Design the body of a keyed drill chuck. Heights are from the rear face, which seats on the spindle's shoulder.
- Spindle: 1/2-20 UNF male, up to 15 mm long; a countersunk M6 x 22 screw enters it from the front.
- Three jaws: 6.96 mm rods, 44 mm long, at 15° to the axis, their axes meeting at 72 mm. Shut, their front ends stand 0.5 mm past that point along their axes; from there they slide 23.2 mm back, where the body must stop them. Each presses outward with 4.9 kN.
- Ring nut: two halves, closed round the body and held by the sleeve pressed over them; turns between 26 and 38 mm with 0.1 mm end play; smallest bore 25 mm; thrusts rearward with 5.6 kN.
- Sleeve: turns with the nut; bore 35 mm from 2.5 to 7 mm, then 40 mm up to 32 mm.
- Key: 5.9 x 5 mm pilot at 43.3 mm, entering midway between jaws; its 7.6 mm collar rests 15.5 mm from the axis. Side load 1.1 kN.
- Bit shanks to 13 mm. Run-out of the whole chuck 0.15 mm.
- 200,000 a year.

The jaws and key load small patches hard, while the spindle thread wants to stay tough. So I take 16MnCr5, turned from bar, with the case on nose, key holes, jaw bores and thrust face only.

The jaws' outward push makes a hoop of the 31 mm nose, which keeps about 2.8 mm outside the 7 mm bores at its thinnest. The bit bore is just 13.5 mm, to back the jaws nearly to the front. A mouth with a 140° floor lets the jaw drills start within 5° of square.

A 12 mm groove takes the nut, on a 22 mm core. Behind it, a 5.5 mm flange takes the thrust, a 19 mm waist clears the jaws' tails, and the rear flange stops them. Both flanges guide the sleeve with 0.1 mm of play.

The socket is drilled 21 mm deep, so the tap can run past 15 mm of full thread. The thread centres the body and the seating face squares it. Grinding that face square to the thread first, then nose, thrust flange and jaw bores with the body screwed home on a threaded mandrel, keeps run-out down.

The part in CadQuery (millimetres):

```python
"""Body. Its axis is z, toward the jaws; the rear face, from which the brief's heights run, lies at z = -32."""

from math import cos, radians, sin, tan
import cadquery as cq

FACE_Z, FACE_D, CONE_L, NOSE_D, NOSE_L, MOUTH_D = 28, 22, 5.5, 31, 22, 15.5
MOUTH_L, MOUTH_POINT = 2, 140  # the mouth's floor lies nearly square to the jaw bores, which start on it
BIT_BORE_D, BIT_BORE_L = 13.5, 26  # narrow, so that the jaws are backed right up to the mouth
GROOVE_D, GROOVE_W = 22, 12  # takes the gear nut
THRUST_W, WAIST_D = 5.5, 19  # thrust flange, and the waist that clears the jaws' tails
BOSS_D, BODY_L = 24, 60  # the boss seats on the spindle's shoulder
MOUNT_D = 12.7
MOUNT_L = 15
TAP_LEAD, TAP_DRILL_D, TAP_DRILL_L = 4, 11.5, 21
SCREW_HOLE_D, SCREW_SEAT_D, SCREW_BORE_D, SCREW_BORE_L = 6.6, 9.5, 11.5, 32.5  # for the drill's countersunk M6 x 22 retaining screw
KEY_HOLE_D, KEY_HOLE_MOUTH, KEY_HOLE_Z = 6, 7, 11.3
KEY_HOLE_L = 5.1
DRILL_POINT, EDGE, PLAY = 118, 0.5, 0.1
JAWS, JAW_ANGLE, JAW_BORE_D = 3, 15, 7
APEX_Z = 40  # where the jaws' axes meet
TIP_OVER, JAW_CHAMFER = 0.5, 0.6  # a shut jaw's tip stands TIP_OVER past the apex
JAW_L = 44
JAW_PLAY = 0.04
SHUT_D, OPEN_D = 1.2, 13.2  # between the lands, for shanks of 1.5 to 13
SLEEVE_L = 29.5
SLEEVE_BORE = 40
LIP_BORE = 35
JAW_D = JAW_BORE_D - JAW_PLAY
STROKE = (OPEN_D - SHUT_D) / 2 / sin(radians(JAW_ANGLE))  # of a jaw along its bore
SHOULDER_Z, REAR_Z = FACE_Z - NOSE_L, FACE_Z - BODY_L
THRUST_Z = SHOULDER_Z - GROOVE_W
SCREW_SEAT_Z = FACE_Z - SCREW_BORE_L - (SCREW_BORE_D - SCREW_SEAT_D) / 2 / tan(radians(DRILL_POINT / 2))
STOP_Z = APEX_Z - (JAW_L - TIP_OVER + STROKE) * cos(radians(JAW_ANGLE)) - (JAW_D / 2 - JAW_CHAMFER) * sin(radians(JAW_ANGLE))
JAW_BORE_L = (APEX_Z - THRUST_Z + THRUST_W) / cos(radians(JAW_ANGLE)) + JAW_BORE_D / 2  # from the apex
JAW_SHUT = cq.Location((0, 0, APEX_Z), (0, -JAW_ANGLE, 0))  # the first jaw in the chuck


def point_l(d, point=DRILL_POINT):
    """Length of a drill's point."""
    return d / 2 / tan(radians(point / 2))


def turned(*outline):
    """An outline of (r, z), revolved about z."""
    return cq.Workplane("XZ").polyline(outline).close().revolve(360, (0, 0, 0), (0, 1, 0))


def drilled(d, depth, point=DRILL_POINT):
    """A blind hole that goes down from z = 0."""
    return turned((0, 0), (0, -depth - point_l(d, point)), (d / 2, -depth), (d / 2, 0))


thrust_r, flange_r = (SLEEVE_BORE - PLAY) / 2, (LIP_BORE - PLAY) / 2  # the sleeve runs on both flanges
body = (
    turned((0, REAR_Z), (BOSS_D / 2 - EDGE, REAR_Z), (BOSS_D / 2, REAR_Z + EDGE), (BOSS_D / 2, -SLEEVE_L),
           (flange_r - EDGE, -SLEEVE_L), (flange_r, EDGE - SLEEVE_L), (flange_r, STOP_Z), (WAIST_D / 2, STOP_Z),
           (WAIST_D / 2, THRUST_Z - THRUST_W), (thrust_r - EDGE, THRUST_Z - THRUST_W),
           (thrust_r, THRUST_Z - THRUST_W + EDGE), (thrust_r, THRUST_Z), (GROOVE_D / 2, THRUST_Z),
           (GROOVE_D / 2, SHOULDER_Z), (NOSE_D / 2, SHOULDER_Z), (NOSE_D / 2, FACE_Z - CONE_L),
           (FACE_D / 2, FACE_Z), (0, FACE_Z))
    .edges("%CIRCLE")
    .filter(lambda e: -SLEEVE_L - PLAY < e.Center().z < FACE_Z - PLAY and e.radius() < BOSS_D / 2 + PLAY)
    .fillet(EDGE)
)

body = (
    body
    .cut(drilled(MOUTH_D, MOUTH_L, MOUTH_POINT).translate((0, 0, FACE_Z)))
    .cut(drilled(BIT_BORE_D, BIT_BORE_L).translate((0, 0, FACE_Z)))
    .cut(drilled(SCREW_BORE_D, SCREW_BORE_L).translate((0, 0, FACE_Z)))
)

tap_drill = drilled(TAP_DRILL_D, TAP_DRILL_L).rotate((0, 0, 0), (1, 0, 0), 180).translate((0, 0, REAR_Z))
mount = turned((0, REAR_Z), (MOUNT_D / 2 + EDGE, REAR_Z), (MOUNT_D / 2, REAR_Z + EDGE),
               (MOUNT_D / 2, REAR_Z + MOUNT_L + TAP_LEAD), (0, REAR_Z + MOUNT_L + TAP_LEAD))
body = body.cut(tap_drill).cut(mount)

body = (
    body.copyWorkplane(cq.Workplane("XY", origin=(0, 0, SCREW_SEAT_Z)))
    .pushPoints([(0, 0)])
    .cskHole(SCREW_HOLE_D, SCREW_SEAT_D, 90)
)

jaw_bore = cq.Workplane(cq.Plane(JAW_SHUT)).circle(JAW_BORE_D / 2).extrude(-JAW_BORE_L)
for i in range(JAWS):
    body = body.cut(jaw_bore.rotate((0, 0, 0), (0, 0, 1), i * 360 / JAWS))

key_hole = (
    drilled(KEY_HOLE_D, KEY_HOLE_L)
    .union(turned((0, 0), (0, -KEY_HOLE_MOUTH / 2), (KEY_HOLE_MOUTH / 2, 0)))
    .rotate((0, 0, 0), (0, 1, 0), 90)
    .translate((NOSE_D / 2, 0, KEY_HOLE_Z))
)
for i in range(JAWS):
    body = body.cut(key_hole.rotate((0, 0, 0), (0, 0, 1), (i + 0.5) * 360 / JAWS))

result = body
```
